Where an aircraft's leg tube is bolted into its body, the M4 cross bolt would squeeze the thin tube oval. Something must fill the tube there. The tube is 22 mm outside with a 20 mm bore, straight for 60 mm from its end; the bolt crosses its axis squarely, 18 mm from that end. The tube slides into a close socket, so nothing may stand beyond its end face or outside it. The filler sees the bolt's clamping force and damp, and must stay in place when the bolt is out. The yearly need is 240.

The bolt's squeeze is compression across the tube, so a solid cylinder is the simplest support. I print it in PA12 powder: the cross hole comes with the piece, and it needs no drilling jig.

The diameter is 19.6 mm, which leaves 0.2 mm a side in the 20 mm bore for adhesive. The adhesive fills the gap, so the wall bears on the plug, and it keeps the plug in place without the bolt. The length is 25 mm: 18 from the flush outer end to the bolt, and 7 beyond it. That stays well inside the straight 60 mm.

The hole is 4.5 mm, a clearance for M4, so a small error when the plug is glued doesn't stop the bolt. A 1 mm chamfer on the inner end leads the plug into the tube.

The part in build123d (millimetres):

```python
"""Strut plug."""

from build123d import *

CUT = Mode.SUBTRACT
CLEAR = {2.2: 2.5, 2.5: 2.9, 3: 3.4, 4: 4.5}  # clearance hole for each screw size
SINTER_GLUE = 0.2
STRUT_D = 22
STRUT_WALL = 1
LEG_BOLT_Z = 18


def rod(d, low, high, mode=Mode.ADD):
    with Locations((0, 0, (low + high) / 2)):
        Cylinder(d / 2, high - low, mode=mode)


with BuildPart() as plug:  # keeps the bolt from crushing the tube
    rod(STRUT_D - 2 * (STRUT_WALL + SINTER_GLUE), -LEG_BOLT_Z - 7, 0)
    chamfer(plug.edges().sort_by(Axis.Z)[0], 1)
    with Locations(Pos(0, 0, -LEG_BOLT_Z) * Rot(0, 90, 0)):
        rod(CLEAR[4], -STRUT_D, STRUT_D, CUT)

result = plug.part
```
